The flange you are designing takes the torque from a robot joint's gear to the next link: 150 Nm at peak, 204 Nm when the brake slips. Datum is the seam to that link, with z into the joint.

- Gear ring: face at z 10, bore 64 mm. Twelve M4 × 25 cap screws on a 77 mm circle from 15° pass through its 12 mm into threads 9 mm deep behind it.
- Next link: 11 face teeth at 30° pitch, 1.4 mm high, 30° flanks, gap at 0°, between 80 and 93 mm diameter. A V clamp grips both pieces over a lip 93 mm outside, 87 at the neck, with a 2 mm land and a 30° back.
- Centre: a shaft seal 28 × 4, open to the gear, and a pressed-in wire tube of 18 mm whose head is 23 × 2 and must stay behind the seam.

12,000 a year.

Teeth, clamp lip and screw seats all load one thin disc, so it is 7075-T6, turned from bar on both sides, then drilled and milled.

A 3 mm pilot centres it in the gear ring's bore. The disc is 7.8 mm thick, with 5.5 mm left under the screw heads. At 204 Nm the twelve screws share 204 / 0.0385 = 5.3 kN, or 440 N each, which friction under their clamping carries.

The tooth cavities reach to z 1.8 for 1.4 mm teeth, and the face lies 0.2 mm behind the seam. Only the 30° flanks touch, so the clamp draws them together without play.

The middle is sunk to z 2.2, which hides the tube's 2 mm head behind the seam. The seal's seat opens toward the gear, and the tube's 18 mm bore goes on through its floor.

The part in CadQuery (millimetres):

```python
"""Large output flange. The seam lies at z = -69 here: add 69 to get the brief's z."""

import math
import cadquery as cq

SLIP = 0.02
LEAD = 0.5
CLEAR = 4.5
COUNTERBORE = 7.5
R, OUT = 58, 69
SCREWS, RING_CIRCLE, PITCH_R = 12, 38.5, 32
GEAR_Z, BRIM = -59, 3
NOSE_SEAL_R, SEAL_W = 14, 4
TUBE = 8.5
PILOT_Z = GEAR_Z + BRIM
NOSE_Z = PILOT_Z - SEAL_W
RING_SEAT_Z = GEAR_Z - 5.5
TUBE_SEAT = TUBE + 0.5
FLANK, LAND, TEETH, CAVITY = 30, 2, 12, 1.8  # clamped seam; one tooth is left out to clock it
LAND_GAP = 0.2  # the faces between the teeth stay apart, so that the flanks bear without play
RECESS_Z = -OUT + 2.2


def tan(angle):
    return math.tan(math.radians(angle))


# Radii of a clamped seam under a band of radius R
LIP, NECK, BORE = R - 11.5, R - 14.5, R - 18
TOOTH_ANGLES = [k * 360 / TEETH for k in range(1, TEETH)]
TOOTH_FOOT = CAVITY / tan(FLANK)
TUBE_EDGE = 0.3
PILOT_R = PITCH_R - SLIP

# The half section (r, z)
output_flange_profile = [
    (BORE, -OUT + LAND_GAP),
    (LIP, -OUT + LAND_GAP),
    (LIP, -OUT + LAND),
    (NECK, -OUT + LAND + (LIP - NECK) * tan(FLANK)),
    (NECK, GEAR_Z - LEAD),
    (NECK - LEAD, GEAR_Z),
    (PILOT_R, GEAR_Z),
    (PILOT_R, PILOT_Z - LEAD),
    (PILOT_R - LEAD, PILOT_Z),
    (NOSE_SEAL_R + LEAD, PILOT_Z),
    (NOSE_SEAL_R, PILOT_Z - LEAD),
    (NOSE_SEAL_R, NOSE_Z),
    (TUBE_SEAT + TUBE_EDGE, NOSE_Z),
    (TUBE_SEAT, NOSE_Z - TUBE_EDGE),
    (TUBE_SEAT, RECESS_Z + TUBE_EDGE),
    (TUBE_SEAT + TUBE_EDGE, RECESS_Z),
    (BORE, RECESS_Z),
]

part = (
    cq.Workplane("XZ")
    .polyline(output_flange_profile)
    .close()
    .revolve(360, (0, 0, 0), (0, 1, 0))
)

# Screw holes, with their counterbores open toward the seam
seats = cq.Workplane("XY", origin=(0, 0, RING_SEAT_Z)).polarArray(
    RING_CIRCLE, 180 / SCREWS, 360, SCREWS
)
part = part.cut(seats.circle(COUNTERBORE / 2).extrude(-10))
part = part.cut(seats.circle(CLEAR / 2).extrude(10))

# The cavities that take the face teeth
cavity = (
    cq.Workplane("YZ", origin=(BORE - 2, 0, -OUT))
    .polyline([(-TOOTH_FOOT, 0), (TOOTH_FOOT, 0), (0, CAVITY)])
    .close()
    .extrude(LIP - BORE + 3)
)
for angle in TOOTH_ANGLES:
    part = part.cut(cavity.rotate((0, 0, 0), (0, 0, 1), angle))

result = part
```
